Two wooden pieces of an outdoor folding table, each 24 mm thick and 2.5 mm apart on a washer, turn on each other by hand when unloaded, and at rest carry up to 837 N across the pivot. The outside piece has a 9.1 mm hole with a recess 13 mm wide and 2 mm deep; the inside one has a 9.5 mm hole with a recess 14.5 mm wide and 6 mm deep on its far face, for an M6 x 10 screw and a 0.8 mm washer. The pivot must stay free when the wood swells, sit flush, come apart for repair and stand salt air; we use 1,200 a year.

Between the two recess floors lie 22 + 2.5 + 18 = 42.5 mm. I make the sleeve 43 mm long under its head, so the screw and washer seat on metal and leave 0.5 mm for swelling.

It is turned from free-cutting brass bar, which doesn't rust, though it can slowly lose zinc in salt water. The shank is 9 mm and runs in the 9.5 mm hole. For the first 10 mm under the head it is 9.2 mm, to be knurled and driven dry into the 9.1 mm hole, with a 1 mm lead-in. With no glue, a few taps on the loosened screw start it out again, until the washer meets the recess floor; then the screw comes out and an 8 mm drift through the inside piece knocks the neck free.

The head is 12.5 x 2 mm and fills its recess flush. The M6 thread is 12 mm deep in a 15 mm bore, which gives the tap room and the screw 9.2 mm of thread. The bore stops short of the gap between the pieces, so a solid 9 mm section takes the 837 N there, at 13 MPa in shear.

The model, in CadQuery:

```python
"""Sleeve. The head's underside lies on z = 0, the tapped end points to +z."""

import cadquery as cq

BOARD = 24
GAP = 2.5  # between wooden faces that move
SLEEVE_D, SLEEVE_HEAD_D, SLEEVE_HEAD_H, SLEEVE_CHAMFER = 9, 12.5, 2, 0.3
NECK_D, NECK_L, NECK_LEAD = 9.2, 10, 1  # before knurling
THREAD_D, THREAD_DEPTH, CORE_D, CORE_DEPTH = 6, 12, 5, 15
PAN_RECESS = 6
END_PLAY = 0.5  # under the head washer, so that wet wood doesn't bind
SLEEVE_L = 2 * BOARD + GAP - SLEEVE_HEAD_H - PAN_RECESS + END_PLAY

sleeve = (
    cq.Workplane("XZ")
    .polyline(
        [
            (0, -SLEEVE_HEAD_H),
            (SLEEVE_HEAD_D / 2, -SLEEVE_HEAD_H),
            (SLEEVE_HEAD_D / 2, 0),
            (NECK_D / 2, 0),
            (NECK_D / 2, NECK_L),
            (SLEEVE_D / 2, NECK_L + NECK_LEAD),
            (SLEEVE_D / 2, SLEEVE_L),
            (0, SLEEVE_L),
        ]
    )
    .close()
    .revolve(360, (0, 0, 0), (0, 1, 0))
    .faces("<Z or >Z")
    .edges()
    .chamfer(SLEEVE_CHAMFER)
    .faces(">Z")
    .workplane()
    .hole(THREAD_D, THREAD_DEPTH)
    .faces(">Z")
    .workplane()
    .hole(CORE_D, CORE_DEPTH)
)

result = sleeve
```
